Five AA cells (14.5 x 50.5 mm, about 24 g each) need a holder in a robot that pupils pick up and turn over. Cells go in and out from above by hand, with no lid and no tools. They lie side by side along x, each the other way round from the next, in series.

Datum: the holder's middle on the deck, x rearward. Below it is a caster flange centred at x = 15.5, with two screw heads at y = ±19 that reach 3.4 mm up. A circuit board ends at x = -31.5. The underside of the robot's top deck is 55.5 mm up, and hands reach in below it. The deck has two M3 clearance holes for the holder at x = -6.5, y = ±15.7.

Contacts are conical springs, brass links and two solder tags 3.4 mm wide, fixed with 2.5 mm rivets on the cells' axes. Two leads leave downward. The riveter has one hand free. 2,000 a year.

Without a lid, the holder itself must grip the cells. Polypropylene suits this because it bends again and again without cracking. The side walls curl 36° over the outer cells. The dividers end in lips that narrow each inner bay to 13.2 mm, so a 14.5 mm cell snaps past. Gaps at the dividers' ends let them spring and give the links a way through.

Bays are 14.6 mm wide at a pitch of 15.7 mm. The dividers drop to 6 mm in the middle, so fingers can reach a cell. Two feet, 3.4 mm high, lift the floor over the caster's flange and take the screws.

The part is injection moulded. Lips and wings are undercuts, so windows in the floor let blades of the mould form them from below. Pairs of small ribs hold each spring, link or tag in place until it is riveted. The rivets' outer ends lie in recesses. Leads leave through 3 mm holes.

A cell put in backwards still touches both contacts. The other four then charge it, and it can leak or burst. So each bay's floor has a plus toward the rivet end and a minus toward the spring end, at x = ±14 and 5 mm across. They are sunk 0.3 mm, because raised marks would lift the cells. The marks show the right way round, but don't bar a reversed cell.

The model, in CadQuery:

```python
"""Battery tray. z = 0 is the underside of its floor, 3.4 mm above the deck; x and y start at the brief's datum."""

from math import cos, radians, sin, sqrt, tan
import cadquery as cq

M3_CLEAR = 3.4
RUN_PLAY, END_PLAY, LEAD_IN = 0.2, 0.1, 0.3
CASTER_FLANGE_T = 1
CELLS, CELL_PITCH, BAY_W, BAY_CORNER, CELL_Z = 5, 15.7, 14.6, 3, 8.5
TRAY_L = 58
TRAY_W = 79.8
TRAY_H = 15
TRAY_DRAFT = 0.6
TRAY_FLOOR, TRAY_END, TRAY_CORNER = 1.2, 1.6, 3
WING_X, WING_CURL, WING_CORNER = (7.25, 25), 36, 2.5  # each side wall curls over its cell in two wings: from and to, degrees, corner radius
DIVIDER_H, DIVIDER_TOP, DIVIDER_RAMP, LINK_GAP, LINK_GAP_Z = 6, 13.5, (13, 20.5), 1.5, 4.5
LIP_X, LIP_MOUTH, LIP_Z = (20.5, 24), 13.2, (11.3, 12.4, 12.7)  # snap lips on the dividers' springy ends: root, crest, start of the lead-in
WINDOW_Y = 4.2  # from a bay's middle to the mould windows under wings and lips
SEAT_RIB_T, SEAT_RIB_OUT = 0.9, (0.8, 1.2)  # two ribs under each contact: thickness, and how far they stand out at a rivet and at a spring
RECESS_D, RECESS_DEPTH, SLIT = 6.5, 0.6, (1.2, 7)
FOOT_X, FOOT_D, COUNTERSINK_D, LEAD_HOLE_D = -6.5, 8, 6.9, 3
MARK_X, MARK_L, MARK_W, MARK_DEPTH = 14, 5, 1, 0.3  # polarity marks, sunk in the floor
EYE_D = 5
EYELET_D = 2.5
TAG_W = 3.4
SPRING_WIRE = 0.5
SPRING_R = (3.9, 2.8)
PAN_HEAD_H = 2.4
FOOT_H = CASTER_FLANGE_T + PAN_HEAD_H
BAY_Y = [(k - (CELLS - 1) / 2) * CELL_PITCH for k in range(CELLS)]
CONTACT_X = TRAY_L / 2 - TRAY_END + CELL_Z * tan(radians(TRAY_DRAFT))
SPRING_ENDS = [1 if k % 2 == 0 else -1 for k in range(CELLS)]
LEAD_HOLES = [(end * (CONTACT_X - 1.9), end * BAY_Y[0]) for end in (1, -1)]
SIDES = (-1, 1)


def both_sides(points):
    return [(x, side * y) for x, y in points for side in SIDES]


def polar(r, angle):
    return r * cos(radians(angle)), r * sin(radians(angle))


def end_face(z):
    """From the tray's middle to the inner face of an end wall, at that height."""
    return CONTACT_X + (z - CELL_Z) * tan(radians(TRAY_DRAFT))


def wall_foot(top):
    """From a bay's middle to the foot of a wall that is moulded from below, and leaves the bay its full width at that height."""
    return BAY_W / 2 + top * tan(radians(TRAY_DRAFT))


def on_curl(r, angle):
    y, z = polar(r, angle)
    return y, CELL_Z + z


def at_walls(wing, lip):
    """Copies of two shapes that are drawn from a bay's middle toward +x and +y: one at both ends of each side wall, the other of each divider face."""
    shapes = []
    for y in BAY_Y:
        for side in SIDES:
            shape = wing if y == side * BAY_Y[-1] else lip
            shape = shape if side > 0 else shape.mirror("XZ")
            shapes += [shape.translate((0, y, 0)), shape.mirror("YZ").translate((0, y, 0))]
    return shapes


def tray_catches():
    """The wings of the side walls and the lips of the dividers, each with the wall under it."""
    inner, outer, core = BAY_W / 2, TRAY_W / 2 - BAY_Y[-1] - CELL_Z * tan(radians(TRAY_DRAFT)), CELL_PITCH / 2
    (start, stop), (root, crest, lead) = WING_X, LIP_Z
    top = on_curl(outer, WING_CURL)[1] + END_PLAY
    outline = (
        cq.Workplane("XZ")
        .polyline([(start, 0), (stop, 0), (stop, CELL_Z), (stop - LEAD_IN, top), (start + LEAD_IN, top), (start, CELL_Z)])
        .close()
        .extrude(CELL_PITCH, both=True)
        .edges("|Y and >Z")
        .fillet(WING_CORNER)
    )
    wing = (
        cq.Workplane("YZ", origin=(start, 0, 0))
        .moveTo(*on_curl(inner, WING_CURL))
        .threePointArc(on_curl(inner, WING_CURL / 2), (inner, CELL_Z))
        .lineTo(wall_foot(CELL_Z), 0)
        .lineTo(core, 0)
        .lineTo(core, CELL_Z)
        .lineTo(outer, CELL_Z)
        .threePointArc(on_curl(outer, WING_CURL / 2), on_curl(outer, WING_CURL))
        .close()
        .extrude(stop - start)
        .intersect(outline)
    )
    lip = (
        cq.Workplane("YZ", origin=(LIP_X[0], 0, 0))
        .polyline([(wall_foot(root), 0), (core, 0), (core, DIVIDER_TOP), (inner, DIVIDER_TOP), (LIP_MOUTH / 2, lead), (LIP_MOUTH / 2, crest), (inner, root)])
        .close()
        .extrude(LIP_X[1] - LIP_X[0])
    )
    return at_walls(wing, lip)


def tray_windows():
    """The room under each wing and lip, open through the floor for the blade of the mould that forms it."""
    inner, (root, crest, _) = BAY_W / 2, LIP_Z
    wing = (
        cq.Workplane("YZ", origin=(WING_X[0], 0, 0))
        .moveTo(*on_curl(inner, WING_CURL))
        .threePointArc(on_curl(inner, WING_CURL / 2), (inner, CELL_Z))
        .lineTo(wall_foot(CELL_Z), 0)
        .lineTo(WINDOW_Y, 0)
        .close()
        .extrude(WING_X[1] - WING_X[0])
    )
    lip = (
        cq.Workplane("YZ", origin=(LIP_X[0], 0, 0))
        .polyline([(WINDOW_Y, 0), (wall_foot(root), 0), (inner, root), (LIP_MOUTH / 2, crest)])
        .close()
        .extrude(LIP_X[1] - LIP_X[0])
    )
    return at_walls(wing, lip)


end, lean = TRAY_L / 2, TRAY_H * tan(radians(TRAY_DRAFT))
bay = (
    cq.Workplane("XY", origin=(0, 0, TRAY_FLOOR))
    .rect(2 * end_face(TRAY_FLOOR), BAY_W)
    .extrude(TRAY_H, taper=-TRAY_DRAFT)
    .edges("|X and <Z")
    .fillet(BAY_CORNER)
)
tray = (
    cq.Workplane("YZ")
    .polyline([(-TRAY_W / 2, 0), (TRAY_W / 2, 0), (TRAY_W / 2 - lean, TRAY_H), (lean - TRAY_W / 2, TRAY_H)])
    .close()
    .extrude(end, both=True)
    .edges("|X and >Z")
    .fillet(TRAY_CORNER - 0.1)
)
for y in BAY_Y:
    tray = tray.cut(bay.translate((0, y, 0)))

# dividers: low in the middle, and open at each end for the links, which leaves their high ends free to spring
gap_x = end_face(LINK_GAP_Z)
half = [
    (DIVIDER_RAMP[0], DIVIDER_H),
    (DIVIDER_RAMP[1], DIVIDER_TOP),
    (gap_x - LINK_GAP - 0.3, DIVIDER_TOP),
    (gap_x - LINK_GAP, LINK_GAP_Z),
    (gap_x, LINK_GAP_Z),
    (end_face(TRAY_H), TRAY_H),
]
tray = tray.cut(
    cq.Workplane("XZ")
    .polyline(half + [(-x, z) for x, z in reversed(half)])
    .close()
    .extrude(BAY_Y[-1], both=True)
)

for side in SIDES:  # side walls: straight up to the cells' axis
    tray = tray.cut(
        cq.Workplane("XZ", origin=(0, side * TRAY_W / 2, 0))
        .polyline([(-CONTACT_X, CELL_Z), (CONTACT_X, CELL_Z), (end_face(TRAY_H), TRAY_H), (-end_face(TRAY_H), TRAY_H)])
        .close()
        .extrude(BAY_W / 2, both=True)
    )
for catch in tray_catches():
    tray = tray.union(catch)
for window in tray_windows():
    tray = tray.cut(window)

for wall in SIDES:  # a link's eye or a spring rests on each pair of ribs until it is riveted, and a tag's tail stands between them
    for y, spring_end in zip(BAY_Y, SPRING_ENDS):
        r, out = (SPRING_R[0] + SPRING_WIRE / 2, SEAT_RIB_OUT[1]) if wall == spring_end else (EYE_D / 2, SEAT_RIB_OUT[0])
        tray = tray.union(
            cq.Workplane("XY", origin=(wall * CONTACT_X, y, TRAY_FLOOR))
            .rarray(1, TAG_W + RUN_PLAY + SEAT_RIB_T, 1, 2)
            .rect(2 * out, SEAT_RIB_T)
            .extrude(CELL_Z - TRAY_FLOOR - sqrt((r + END_PLAY) ** 2 - (TAG_W / 2 + END_PLAY) ** 2), taper=TRAY_DRAFT)
        )

for side in SIDES:
    outside = cq.Plane(origin=(side * end, 0, 0), xDir=(0, side, 0), normal=(side, 0, 0))
    tray = (
        tray.copyWorkplane(cq.Workplane(outside))
        .pushPoints([(y, CELL_Z) for y in BAY_Y])
        .cboreHole(EYELET_D + END_PLAY, RECESS_D, RECESS_DEPTH, TRAY_END)
        .pushPoints([(y + CELL_PITCH / 2, CELL_Z) for y in BAY_Y[1::2]])
        .rect(*SLIT)
        .cutBlind(-TRAY_END)
    )

feet = both_sides([(FOOT_X, CELL_PITCH)])
tray = tray.union(cq.Workplane("XY").pushPoints(feet).circle(FOOT_D / 2).extrude(-FOOT_H, taper=2))
tray = (
    tray.copyWorkplane(cq.Workplane("XY", origin=(0, 0, TRAY_FLOOR)))
    .pushPoints(feet)
    .cskHole(M3_CLEAR, COUNTERSINK_D, 90)  # ISO 10642 M3
    .pushPoints(LEAD_HOLES)
    .hole(LEAD_HOLE_D)
    # a minus toward each spring and a plus toward each rivet, to be read from the rear
    .pushPoints([(side * MARK_X, y) for y in BAY_Y for side in SIDES])
    .rect(MARK_W, MARK_L)
    .cutBlind(-MARK_DEPTH)
    .pushPoints([(-spring_end * MARK_X, y) for y, spring_end in zip(BAY_Y, SPRING_ENDS)])
    .rect(MARK_L, MARK_W)
    .cutBlind(-MARK_DEPTH)
)

result = tray
```
